Background: a toy robot's helmet head is made as a front and a rear shell, and this is the rear one. The head doesn't turn. Origin: neck axis, on the seam plane, at the top of the torso's roof; z up.

- Front shell's rim: 29 mm wide at the chin (z 0.2), 36 mm from z 12.8, domed to z 31.8. Round ears at x ±19, z 15.2. A crest rises to z 33.5.
- The front shell has a spigot on the seam at z 20.1, 4.5 mm across and 1 mm proud, with a pilot for a 2.3 mm tapping screw.
- Torso roof: 1.8 mm thick, in two halves that close round the neck on the same seam plane. Its neck opening is 14 mm wide at the seam, 13.3 mm at its rear end, 6.7 mm deep. Ribs under the roof begin 7 mm behind the seam.
- Two 0.7 mm wires pass up the neck.
- It must survive falls from a child's hands.
- 100,000 a year.

The neck has to be held without a fastener of its own, so this shell carries half of it. The neck is 13 mm wide and 6.5 mm deep, with a flange 17.6 mm wide under the torso's roof. Its flat sides stop the head from turning, and the flange keeps it from being pulled out. The neck is hollow for the wires.

ABS suits falls and takes fine surface detail. The wall is 1.8 mm, and the shell is widest near the seam so that it draws straight back. The dimple in the right ear is open at the seam, so it needs no slide. The crest is cored from the seam: solid, it would be 3.6 mm thick there with the wall under it, twice the rest, and would show a sink mark. The core reaches 1.6 mm up into the crest and about 5 mm back. It narrows upward from 8 mm to 6 and slopes down at the back as the crest does, which leaves about 2 mm.

One screw closes the head from behind. Its boss is recessed for the front's spigot, which centres the two halves on each other there; the torso's neck opening keeps them from turning far about it. The screw's head bears 3 mm from the joint, at the bottom of a 4.6 mm well. Panel lines 0.4 mm deep and a raised band round the back give the helmet its look.

The model, in FreeCAD:

```python
"""Head rear. The top of the torso's roof is at z = 166.4 here, and the robot faces +y."""

import math
import FreeCAD as App
import Part
from FreeCAD import Vector

WALL = 1.8  # shells
DRAFT = 1.0
RIB_DRAFT = 0.75
SHUT_DRAFT = 3  # edges of openings along which the mould's halves shut
PLAY = 0.2  # between mouldings
LINE_W, LINE_DEPTH = 0.7, 0.4  # engraved panel lines
OFF_SEAM = 0.3  # a sculpted body is widest this far from its seam
CLEAR_D = 2.5
WELL_D = 4.6
BOSS_D, WELL_BOSS_D, SPIGOT, SCREW_SEAT = 4.6, 7.2, 1, 3  # the screw's head bears SCREW_SEAT from the joint face
NECK_HALF, NECK_FLANGE_HALF, NECK_FLANGE_Z = 6.5, 8.8, (162.1, 163.6)
HEAD = [(164, -12.3, 12.3, -10.4, 13), (167, -14.8, 14.8, -12.8, 16.6), (172, -17.2, 17.2, -15, 20.2), (198.2, -18, 18, -15.7, 21.5)]
HEAD_DOME, HEAD_FULL, CHIN_Z, HEAD_SCREW_Z = 19, (2.35, 2.2), 166.6, 186.5
HEAD_BAND_ZS, HEAD_BEAD = (183.9, 187.1), 0.35
HEAD_LINES = [[(9.2, 183.9), (9.2, 175), (12, 172), (12.3, 166)], [(9.3, 187.1), (9.3, 192), (8.6, 198)]]  # x, z
CREST = [(-9.5, 193.5, 0), (-3.8, 199.6, 1.5), (0, 199.9, 0), (7.5, 199, 4), (14.5, 191, 0), (10, 189.5, 0), (0, 193, 0)]  # y, z, blend
CREST_END = [(0, 188, 0), (7.4, 188, 0), (6, 196.5, 1), (3.6, 200.4, 0), (0, 200.4, 0)]  # x, z, blend
CREST_CORE = [(4.1, 193, 0), (4.1, 196, 0), (2.9, 197.9, 1)]  # x, z, blend: hollows the crest from the seam
CREST_CORE_BACK = [(1, 193), (1, 199), (-1.7, 199), (-6.7, 193)]  # y, z: slopes as the crest does
EAR_Z, EAR_X = 181.6, 19
EAR = [(0, 0.25, 0), (1.2, 0.25, 0), (5.7, 0, 1.6), (7.2, -3.6, 0), (0, -3.6, 0)]  # radius, height, blend
EAR_DIMPLE = [(0, -1, 0), (2.2, -1, 1.2), (4.2, 0.7, 0), (0, 0.7, 0)]  # in the right ear


def sin(degrees):
    return math.sin(math.radians(degrees))


def cos(degrees):
    return math.cos(math.radians(degrees))


def tan(degrees):
    return math.tan(math.radians(degrees))


def on_x(h, a, b):
    return Vector(h, a, b)


def on_y(h, a, b):
    return Vector(a, h, b)


def on_z(h, a, b):
    return Vector(a, b, h)


def rect(a0, a1, b0, b1, blend=0):
    return [(a0, b0, blend), (a1, b0, blend), (a1, b1, blend), (a0, b1, blend)]


def flipped(points, side):
    return [(side * a, *rest) for a, *rest in points]


def both(half):
    """A half outline and its mirror image; a point on the middle of a straight edge is dropped."""
    whole = [*half, *((-a, *rest) for a, *rest in half[::-1] if a)]
    return [p for k, p in enumerate(whole) if p[0] or p[1] != whole[k - 1][1]]


def normals(points):
    pairs = list(zip(points, [*points[1:], points[0]]))
    turn = math.copysign(1, sum(p[0] * q[1] - q[0] * p[1] for p, q in pairs))
    return [Vector(p[1] - q[1], q[0] - p[0], 0).normalize() * turn for p, q in pairs], turn


def inset(points, gap):
    """The outline moved inward by a gap."""
    inward, turn = normals(points)
    out = []
    for k, (a, b, *blend) in enumerate(points):
        m, n = inward[k - 1], inward[k]
        cross = m.cross(n).z
        move = (m + n) * (gap / (1 + m.dot(n)))
        out.append((a + move.x, b + move.y, *(r and max(r - gap * cross * turn / (1 + m.dot(n)), 0.2) for r in blend)))
    return out


def outline(points, h, on):
    spots, blends = [on(h, *p[:2]) for p in points], [p[2] if len(p) > 2 else 0 for p in points]

    def toward(k, j):
        way = spots[j] - spots[k]
        reach = blends[k] * min(1, 0.94 * way.Length / max(blends[k] + blends[j], 0.01))
        return spots[k] + way * (reach / way.Length)

    edges = []
    for k in range(len(points)):
        ahead = (k + 1) % len(points)
        if blends[k]:
            curve = Part.BezierCurve()
            curve.setPoles([toward(k, k - 1), spots[k], toward(k, ahead)])
            edges.append(curve.toShape())
        edges.append(Part.LineSegment(toward(k, ahead), toward(ahead, k)).toShape())
    return Part.Wire(edges)


def pad(points, root, tip, on=on_z, draft=DRAFT):
    """An outline drawn from root to tip, narrowing by the draft (widening, if that is negative)."""
    if not draft:
        return Part.Face(outline(points, root, on)).extrude(on(tip, 0, 0) - on(root, 0, 0))
    return Part.makeLoft([outline(points, root, on), outline(inset(points, abs(tip - root) * tan(draft)), tip, on)], True, True)


def spindle(points, middle, reach, on, draft=DRAFT):
    """A pad to both sides of a seam."""
    ends = inset(points, reach * tan(draft))
    return Part.makeLoft([outline(ends, middle - reach, on), outline(points, middle, on), outline(ends, middle + reach, on)], True, True)


def post(d, at, root, tip, on=on_z, draft=0):
    """A round pad."""
    base, way, length = on(root, *at), on(tip, 0, 0) - on(root, 0, 0), abs(tip - root)
    if draft:
        return Part.makeCone(d / 2, d / 2 - length * tan(draft), length, base, way)
    return Part.makeCylinder(d / 2, length, base, way)


def turned(profile, side):
    """A profile of (radius, height, blend) revolved about the axis of the ear on that side."""
    origin = Vector(side * EAR_X, 0, EAR_Z)
    face = Part.Face(outline(profile, 0, lambda h, a, b: origin + Vector(side * b, 0.6 * a, 0.8 * a)))
    return Part.makeSolid(face.revolve(origin, Vector(side, 0, 0), 360))


def stroke(line, root, tip, on, width=LINE_W):
    """A narrow strip along an open line."""
    ways = [(Vector(*q, 0) - Vector(*p, 0)).normalize() for p, q in zip(line, line[1:])]
    across = [(m + n).normalize().cross(Vector(0, 0, width / 2)) for m, n in zip([ways[0], *ways], [*ways, ways[-1]])]
    sides = [[(a + side * v.x, b + side * v.y) for (a, b), v in zip(line, across)] for side in (1, -1)]
    return pad(sides[0] + sides[1][::-1], root, tip, on, 0)


def eased(rows, count, sizes):
    """Rows at even steps, on curves that pass through the given ones and never overshoot them."""
    steps = [math.hypot(b[0] - a[0], max(abs(v - u) for u, v in zip(a[1:sizes], b[1:sizes]))) for a, b in zip(rows, rows[1:])]
    rates = [[(v - u) / h for u, v in zip(a, b)] for a, b, h in zip(rows, rows[1:], steps)]
    slopes = [rates[0], *([2 * p * q / (p + q) if p * q > 0 else 0 for p, q in zip(a, b)] for a, b in zip(rates, rates[1:])), rates[-1]]
    out = []
    for i in range(count):
        s, k = i * sum(steps) / (count - 1), 0
        while k < len(steps) - 1 and s > steps[k]:
            s, k = s - steps[k], k + 1
        t, h = s / steps[k], steps[k]
        out.append([(1 + 2 * t) * (1 - t) ** 2 * a + t * (1 - t) ** 2 * h * p + t * t * (3 - 2 * t) * b + t * t * (t - 1) * h * q for a, b, p, q in zip(rows[k], rows[k + 1], slopes[k], slopes[k + 1])])
    return out


def spline(points, start, end):
    """A cubic spline that passes the points at parameters 0, 1, 2..., with the given derivatives at its ends."""
    last = len(points) - 1
    factors, rests = [0], [start]
    for p, q in zip(points, points[2:]):
        factors.append(1 / (4 - factors[-1]))
        rests.append(((q - p) * 3 - rests[-1]) * factors[-1])
    slopes = [end]
    for factor, rest in zip(factors[::-1], rests[::-1]):
        slopes.append(rest - slopes[-1] * factor)
    slopes = slopes[::-1]
    after = [p + d * (1 / 3) for p, d in zip(points, slopes)]
    before = [p - d * (1 / 3) for p, d in zip(points, slopes)]
    poles = [points[0], after[0], *(after[k] * 2 - before[k + 1] for k in range(1, last)), before[last], points[last]]
    curve = Part.BSplineCurve()
    curve.buildFromPolesMultsKnots(poles, [4] + [1] * (last - 1) + [4], [float(k) for k in range(last + 1)], False, 3)
    return curve.toShape()


def section(h, a0, a1, b0, b1, seam, full, on):
    """A rounded outline, widest on the seam and drafted from there. full: 2 is an ellipse, 3 fuller, for each side."""
    a, half, edges = (a0 + a1) / 2, (a1 - a0) / 2, []
    for rise, power in ((b1 - seam, full[1]), (b0 - seam, full[0])):
        lean = min(tan(1.5) * abs(rise), 0.6 * half)
        ups = [abs(sin(k)) ** (2 / power) if 0 < k < 180 else 0 for k in range(181)]
        fine = [(a + (half - lean * up) * math.copysign(abs(cos(k)) ** (2 / power), cos(k)), seam + rise * up) for k, up in enumerate(ups)]
        run = [0]
        for p, q in zip(fine, fine[1:]):
            run.append(run[-1] + math.dist(p, q))
        points = [fine[0]]
        for k in range(1, 10):
            s = run[-1] * k / 10
            i = max(j for j, r in enumerate(run) if r <= s)
            points.append([p + (q - p) * (s - run[i]) / (run[i + 1] - run[i]) for p, q in zip(fine[i], fine[i + 1])])
        points.append(fine[-1])
        ways = [on(0, -lean, way * rise).normalize() * (run[-1] / 10) for way in (1, -1)]
        edges.append(spline([on(h, *p) for p in points], *ways))
    return Part.Wire(edges)


def body(rows, full, on, wall=0.0, dome=0.0, count=12):
    """A smooth solid through rows of (h, a0, a1, b0, b1), its last row closed by a dome of that height; with a wall, the room inside it."""
    def lean(k, i):
        before, after = rows[max(k - 1, 0)], rows[min(k + 1, len(rows) - 1)]
        return 0 if dome and k == len(rows) - 1 else (after[i] - before[i]) / (after[0] - before[0])

    sides = [(r[0], *(r[i] + wall * math.hypot(1, lean(k, i)) * (1 if i % 2 else -1) for i in range(1, 5))) for k, r in enumerate(rows)]
    if dome:
        h, a0, a1, b0, b1 = sides.pop()
        a, b = (a0 + a1) / 2, OFF_SEAM
        for turn in range(0, 85, 7):
            f = cos(turn)
            sides.append((h - dome + (dome - wall) * sin(turn), a + (a0 - a) * f, a + (a1 - a) * f, b + (b0 - b) * f, b + (b1 - b) * f))
    return Part.makeLoft([section(*r, OFF_SEAM, full, on) for r in eased(sides, count, 5)], True, False, False, 8)


def well_boss(at, seat, way, on, reach=30):
    return post(WELL_BOSS_D, at, seat - way, seat + way * reach, on, -RIB_DRAFT)


def well(at, seat, way, on, reach=35):
    """The recess for the other half's spigot, the screw's hole and the well for its head."""
    return [post(BOSS_D + PLAY, at, seat - 2 * way, seat + way * SPIGOT, on), post(CLEAR_D, at, seat, seat + way * (SCREW_SEAT + 1), on),
            post(WELL_D, at, seat + way * SCREW_SEAT, seat + way * reach, on, -RIB_DRAFT)]


def skull(wall=0.0):
    return body(HEAD, HEAD_FULL, on_z, wall, HEAD_DOME, 16)


def neck_passage():
    half = NECK_HALF - WALL
    return spindle(rect(-half, half, NECK_FLANGE_Z[0] - 2, CHIN_Z + 4), 0, half, on_y, SHUT_DRAFT)


def head_shapes():
    """The head, without its face, and the room in it."""
    lines = [pad(rect(-25, 25, z - LINE_W / 2, z + LINE_W / 2), -25, -3, on_y, 0) for z in HEAD_BAND_ZS]
    lines += [stroke(flipped(line, side), -25, -1.5, on_y) for line in HEAD_LINES for side in (1, -1)]
    lines = lines[0].multiFuse(lines[1:]).cut(skull(LINE_DEPTH))

    bead = skull(-HEAD_BEAD).common(pad(rect(-25, 25, HEAD_BAND_ZS[0] + 0.8, HEAD_BAND_ZS[1] - 0.8), -25, -3, on_y, 0))
    head = skull().fuse(bead).cut(lines)
    crest = pad(CREST, -9, 9, on_x, 0).common(spindle(both(CREST_END), 0, 17, on_y))
    head = head.multiFuse([turned(EAR, 1), turned(EAR, -1), crest])
    head = head.cut(turned(EAR_DIMPLE, 1))
    head = head.cut(spindle(rect(-25, 25, 155, CHIN_Z), 0, 25, on_y, -DRAFT))
    neck = [(NECK_FLANGE_HALF, NECK_FLANGE_Z[0]), (NECK_FLANGE_HALF, NECK_FLANGE_Z[1]), (NECK_HALF, NECK_FLANGE_Z[1]), (NECK_HALF, CHIN_Z + 1.2)]
    head = head.fuse(spindle(both(neck), 0, NECK_HALF, on_y, RIB_DRAFT))

    room = skull(WALL).multiFuse([turned([(0, -2.5), (1, -2.5), (3.6, -2.7), (5.4, -5), (0, -5)], side) for side in (1, -1)])
    room = room.cut(spindle(rect(-25, 25, 155, CHIN_Z + WALL + 0.3), 0, 25, on_y, -DRAFT))
    room = room.fuse(neck_passage())
    return head, room


def make_head_rear():
    head, room = head_shapes()
    shell = head.common(Part.makeBox(240, 80, 340, Vector(-120, -80, -120)))
    shell = shell.cut(room.cut(well_boss((0, HEAD_SCREW_Z), 0, -1, on_y)))
    shell = shell.cut(pad(both(CREST_CORE), 1, -8, on_y).common(pad(CREST_CORE_BACK, -5, 5, on_x, 0)))  # against a sink mark
    for tool in well((0, HEAD_SCREW_Z), 0, -1, on_y):
        shell = shell.cut(tool)
    return shell.removeSplitter()


result = make_head_rear()
Part.show(result)
```
